Each end of a wound stator core needs a part that keeps the coils' end turns off the iron and in place while they are wound. Take the core's end face as zero, outward positive.

Core: bore 74 mm, outside 118 mm in the last 2.5 mm and 130 mm square behind that, twelve teeth 10 mm wide. The teeth widen into shoes 40 mm from the axis, whose backs slope inward to the slot mouth, 20° off square to the slot's centreline. Slot mouths are 3 mm wide and slot bottoms 55 mm from the axis; slot corners have a 0.5 mm radius. In the last 2.5 mm of the core the slots are 1.1 mm wider all round. A 0.25 mm slot liner lies on the normal slot wall and sticks out 1.5 mm.

Coils: 41 to 54.8 mm from the axis, with end turns up to 7.5 mm out. They run on a 200 V drive and reach about 110 °C; allow at least 3 mm of creepage to the iron.

Room: a 118 mm recess for the first 2 mm, then 116 mm. At one end a steel ring stands 9.5 mm out. The rotor, 72 mm across, turns inside.

6,000 a year.

Creepage settles the section. A 1.5 mm plate covers the core's end, flush with the liners. Skirts 1 mm thick go 2.3 mm down into the widened slots, behind the liner. The path from end turn to iron is then 1.5 + 2.3 = 3.8 mm, and the skirts stop 0.2 mm short of the narrower sheets.

The plate is 116 mm across with a 75 mm bore, so it stands back from the stator bore by 0.5 mm.

Two guards on each tooth hold the end turns from both sides: one at 39.5 to 41 mm from the axis, 9.6 mm wide, and one from 55.4 mm outward, 16 mm wide. They stand 7 mm above the plate, so their tips are 8.5 mm out and clear the steel ring by 1 mm.

Glass-filled, flame-retardant PBT insulates and stays stiff at 110 °C. Injection moulding forms plate, skirts and guards in one shot: guards in one half, skirts in the other, with 1° of draft on the guards.

The model, in build123d:

```python
"""End insulator."""

from math import radians, tan
from build123d import *

DRAFT = 1
TEETH, STATOR_BORE, TOOTH_W, SLOT_MOUTH = 12, 74, 10, 3
TOOTH_STEP = 360 / TEETH
SHOE_R, SHOE_SLOPE, YOKE_R, SLOT_CORNER_R = 40, 20, 55, 0.5
INSULATOR_T, INSULATOR_D, INSULATOR_BORE = 1.5, 116, 75
SKIRT_T = 1
SKIRT_H = 2.3
GUARD_H, GUARD_R, GUARD_W = 7, (39.5, 55.4), (9.6, 16)


def turned(point, angle):
    return tuple(Vector(*point).rotate(Axis.Z, angle))[:2]


def slot_side(r, inset=0):
    """A point on a tooth's flank, r from the axis, seen from the slot that lies along +x."""
    return turned((r, -TOOTH_W / 2 - inset), TOOTH_STEP / 2)


def both_sides(points):
    return [*points, *[(x, -y) for x, y in reversed(points)]]


def slot_wall(inset, mouth):
    """The corners of half a slot, inset from the iron: the shoe's tip, its root and the yoke."""
    root = slot_side(SHOE_R + inset * tan(radians(90 - SHOE_SLOPE - TOOTH_STEP / 2) / 2), inset)
    tip = (root[0] - (root[1] - mouth / 2) * tan(radians(SHOE_SLOPE)), mouth / 2)
    return [tip, root, (YOKE_R - inset, root[1] + (YOKE_R - inset - root[0]) * tan(radians(TOOTH_STEP / 2)))]


def slot_outline(wider=0):
    mouth = SLOT_MOUTH + 2 * wider
    with BuildSketch() as slot:
        Polygon(*both_sides([(STATOR_BORE / 2 - 1, mouth / 2), *slot_wall(-wider, mouth)])[::-1], align=None)
        fillet(slot.vertices().sort_by(Axis.X)[-4:], SLOT_CORNER_R + wider)
    return slot.sketch


def stator_opening(bore=STATOR_BORE, wider=0):
    with BuildSketch() as opening:
        Circle(bore / 2)
        with PolarLocations(0, TEETH, TOOTH_STEP / 2):
            add(slot_outline(wider))
    return opening.sketch


with BuildPart() as insulator:
    with BuildSketch():
        Circle(INSULATOR_D / 2)
        add(stator_opening(INSULATOR_BORE), mode=Mode.SUBTRACT)
    extrude(amount=INSULATOR_T)
    # Skirts enter each slot behind the liner: 3.8 of creepage from the end turns to the iron
    with BuildSketch():
        add(stator_opening(wider=SKIRT_T))
        add(stator_opening(INSULATOR_BORE), mode=Mode.SUBTRACT)
    extrude(amount=SKIRT_H, dir=(0, 0, -1))
    # Guards hold each coil's end turns in from both sides
    with BuildSketch(Plane.XY.offset(INSULATOR_T)):
        for r, width in zip(GUARD_R, GUARD_W):
            with PolarLocations(r + INSULATOR_T / 2, TEETH):
                Rectangle(INSULATOR_T, width)
    extrude(amount=GUARD_H, taper=DRAFT)

result = insulator.part
```
